A braided polyester sleeve covers each module of a soft arm. This ring anchors the sleeve's end where the module meets the arm's middle joint.

Datum: the face where the sleeve enters.

- The module's end, soft silicone 25 mm across, passes through and stands 10 mm beyond the datum. The middle joint takes its last 3 mm.
- The sleeve's cuff is 26 mm outside and 4.5 mm long. It ends in a lip 30 mm across and 0.5 mm thick.
- The middle joint is silicone, 36 mm across, and is bonded to the far face.
- If the module overruns, the sleeve may pull with 47 N.
- The arm may be 42 mm across at most. It rubs against organs, so no hard or sharp edges.

Two go into each arm, 20 a year.

Glue alone holds poorly on a loose braid, so the ring is cast round the cuff. Liquid silicone runs through the mesh and behind the lip, and locks both when it cures. It also bonds to the silicone joint and stays soft against tissue.

The ring is 7 mm high, which leaves the module's last 3 mm for the joint. Of that height, 4.5 mm holds the cuff and 2.5 mm of solid silicone lies behind the lip.

A 47 N pull bears on the lip between 26 and 30 mm, an area of 176 mm². That is 0.27 MPa, well below the roughly 2 MPa at which such soft silicone tears, even before the grip in the mesh is counted. An outside diameter of 37 mm gives 3.5 mm of silicone round the lip and stays within 42. The edge on the sleeve's side is rounded by 1 mm. The far edge stands 0.5 mm proud of the joint and is left square, but it is soft.

CAD program (FreeCAD, mm):

```python
"""Junction ring."""

import FreeCAD as App
import Part
from FreeCAD import Vector

body_d = 25
sheath_wall = 0.5
cuff_d, cuff_h, cuff_lip_d = body_d + 2 * sheath_wall, 4.5, 30  # potted end, turned out as a lip that the ring locks in
junction_ring_d, junction_ring_h = 37, 7
ring_edge = 1
d = junction_ring_d
h = junction_ring_h

ring = Part.makeCylinder(d / 2, h)
ring = ring.makeFillet(ring_edge, [e for e in ring.Edges if abs(e.CenterOfMass.z) < 1e-6])
ring = ring.cut(Part.makeCylinder(body_d / 2, h + 2, Vector(0, 0, -1)))
ring = ring.cut(Part.makeCylinder(cuff_d / 2, cuff_h + 1, Vector(0, 0, -1)))
ring = ring.cut(Part.makeCylinder(cuff_lip_d / 2, sheath_wall, Vector(0, 0, cuff_h - sheath_wall)))

result = ring.removeSplitter()
Part.show(result)
```
